- Holds the liquid and compressed air of a hand-held sprayer, and is its foot on the bench.
- At least 1.5 L to the brim; 3 bar in use, 6 bar without bursting.
- Datum: the lip, on the axis. The head's flat deck lands on it.
- The head holds on by eight lugs on a 5 mm helix, 78 mm across their crests in an 84 mm collar. Their upper faces lie about 17.4 mm below the lip on the grip side. Pressure pulls with about 1200 N.
- The collar, 91 mm outside, reaches 27.5 mm down.
- Round it the head's skirt, 106 mm outside and 104 mm inside at its rim, reaches 38.5 mm down and must clear the shoulder.
- A 3.5 mm O-ring on a 65.2 mm groove, 3 to 7.4 mm down, needs 15 to 20% squeeze.
- The dip tube's filter ends 199 mm down, 28 mm off the axis; at most 50 mL may stay behind.
- The grip hangs 78 mm from the axis; fingers need 18 mm.
- At most 135 mm across.
- Water-based cleaners and garden chemicals; 200,000 a year.

A narrow-necked hollow body calls for blow moulding, and HDPE stands the liquids. I make it round, 120 mm across, with the barrel drawn in toward the top.

The base sets the wall. A flat base would bulge under pressure and rock, so a 16 mm dome rises inside a standing ring 60 mm across. The knuckle between them bends most, and I give it 3.5 mm. I keep the blown wall even, so the barrel has 3.5 mm too: 0.6 x 56.5 / 3.5 = 9.7 MPa at 6 bar. The burst test must prove the knuckle.

The blown neck is not accurate inside, so it is faced and reamed to 71 mm. That leaves the ring 2.9 mm, a squeeze of 17%, and a 2 mm lead-in guides it. The thread is coarse, as blowing needs: two turns, 83 mm over the crest, so it overlaps the lugs by 2.5 mm. Its ends thin to points so that they do not butt against the lugs.

The part in FreeCAD (millimetres):

```python
"""Tank. It stands on z = 0, and its lip, the datum, is at z = 208.5; +X is the grip's side."""

import FreeCAD as App
import Part
from FreeCAD import Vector
from math import asin, atan2, cos, radians, sin, sqrt, tan

TANK_R, HEEL_R, HEEL_ANGLE, WAIST_Z = 60, 30, 24, 67
SHOULDER_R, SHOULDER_Z = 53.5, 166.5
STAND_R, KNUCKLE_R, DOME_R = 30, 6, 30  # the ring it stands on, round a dome pushed up 16
TANK_WALL = 3.5  # the blown wall is even, so all of it is as thick as the base needs
NECK_R, NECK_Z, NECK_BORE, MOUTH_L = 38.5, 183, 71, 2  # faced and reamed, with a lead-in for the ring
NECK_PITCH, THREAD_Z = 5, 22  # two turns of buttress thread; their height over the skirt's rim at +X
NECK_THREAD, NECK_RAMPS = [(38, -1.2), (41.5, -0.6), (41.5, 0.5), (38, 2.2)], (20, 30)
RIM_Z = 170  # the rim of the head's skirt
DECK_Z = 38.5
LEAD_W = 0.45
LIP_Z = RIM_Z + DECK_Z


def thread(section, pitch, z, start, end, ramps, point=0.2):
    """A helix between two angles, z high at +X. Over the ramps its ends thin to a point, which parts from what it meets."""
    root, middle = section[0][0], (section[1][1] + section[2][1]) / 2

    def profile(angle):
        full = min(1, (angle - start) / ramps[0], (end - angle) / ramps[1])
        corners = [
            Vector(root + (r - root) * (0.75 + 0.25 * full), 0, middle + (h - middle) * (point + (1 - point) * full))
            for r, h in section
        ]
        wire = Part.makePolygon(corners + corners[:1])
        wire.Placement = App.Placement(Vector(0, 0, z + pitch * angle / 360), App.Rotation(Vector(0, 0, 1), angle))
        return wire

    first, last = start + ramps[0], end - ramps[1]
    count = int((last - first) // 180) + 1
    joints = [start, *(first + (last - first) * k / count for k in range(count + 1)), end]
    steps = [max(4, int(b - a) // 10) for a, b in zip(joints, joints[1:])]
    return [
        Part.makeLoft([profile(a + (b - a) * k / n) for k in range(n + 1)], True, False, False, 8)
        for a, b, n in zip(joints, joints[1:], steps)
    ]


def tank_body(top, inset=0):
    """The tank's skin up to a height, or the room inside its wall."""
    steep = asin(STAND_R / (DOME_R + KNUCKLE_R))
    slope = radians(HEEL_ANGLE)
    upright = radians(90)
    lean = atan2(NECK_Z - SHOULDER_Z, NECK_R - SHOULDER_R)
    dome_z = KNUCKLE_R - (DOME_R + KNUCKLE_R) * cos(steep)

    def normal(angle):
        """The way out of the skin, turned from straight down towards +X."""
        return Vector(sin(angle), 0, -cos(angle))

    toe = Vector(STAND_R, 0, KNUCKLE_R) + normal(slope) * KNUCKLE_R
    heel_z = toe.z + (TANK_R - toe.x) * tan(slope)
    heel_l = HEEL_R * tan((upright - slope) / 2)  # from the heel's corner to the ends of its round

    # the long arc from the waist leaves the side upright and runs to the shoulder's corner
    taper = TANK_R - SHOULDER_R
    waist_r = (taper**2 + (SHOULDER_Z - WAIST_Z) ** 2) / (2 * taper)
    waist = Vector(TANK_R - waist_r, 0, WAIST_Z)

    # the shoulder's round touches that arc and the cone under the neck
    blend_r = 7
    along = Vector(cos(lean), 0, sin(lean))
    corner = Vector(SHOULDER_R, 0, SHOULDER_Z) - normal(lean) * blend_r
    reach = corner - waist
    b = reach.dot(along)
    shoulder = corner + along * (-b - sqrt(b**2 - reach.dot(reach) + (waist_r - blend_r) ** 2))
    turn = atan2(shoulder.x - waist.x, waist.z - shoulder.z)
    neck = Vector(NECK_R + blend_r, 0, NECK_Z + blend_r * tan((lean - upright) / 2))

    # centre, radius (negative where the skin is hollow), and the skin's normal at both ends
    rounds = [
        (Vector(0, 0, dome_z), -DOME_R, 0, -steep),
        (Vector(STAND_R, 0, KNUCKLE_R), KNUCKLE_R, -steep, slope),
        (Vector(TANK_R - HEEL_R, 0, heel_z + heel_l), HEEL_R, slope, upright),
        (waist, waist_r, upright, turn),
        (shoulder, blend_r, turn, lean),
        (neck, -blend_r, lean, upright),
    ]
    edges, points = [], []
    for centre, radius, start, end in rounds:
        arc = [centre + normal(a) * (radius - inset) for a in (start, (start + end) / 2, end)]
        if points and points[-1].distanceToPoint(arc[0]) > 1e-6:
            edges.append(Part.LineSegment(points[-1], arc[0]).toShape())
        edges.append(Part.Arc(*arc).toShape())
        points += arc
    rest = Part.makePolygon(
        [points[-1], Vector(NECK_R - inset, 0, top - inset), Vector(0, 0, top - inset), points[0]]
    )
    section = Part.Face(Part.Wire(edges + rest.Edges))
    return section.revolve(Vector(0, 0, 0), Vector(0, 0, 1), 360)


def neck_thread():
    return thread(NECK_THREAD, NECK_PITCH, RIM_Z + THREAD_Z, -190, 530, NECK_RAMPS)


r = NECK_BORE / 2
mouth = Part.Face(
    Part.makePolygon(
        [
            Vector(0, 0, RIM_Z),
            Vector(r, 0, RIM_Z),
            Vector(r, 0, LIP_Z - MOUTH_L),
            Vector(r + 2 * LEAD_W, 0, LIP_Z),
            Vector(0, 0, LIP_Z),
            Vector(0, 0, RIM_Z),
        ]
    )
).revolve(Vector(0, 0, 0), Vector(0, 0, 1), 360)
tank = (
    tank_body(LIP_Z)
    .fuse(neck_thread())
    .cut(tank_body(LIP_Z + 2 * TANK_WALL, TANK_WALL))
    .cut(mouth)
)

result = tank
Part.show(result)
```
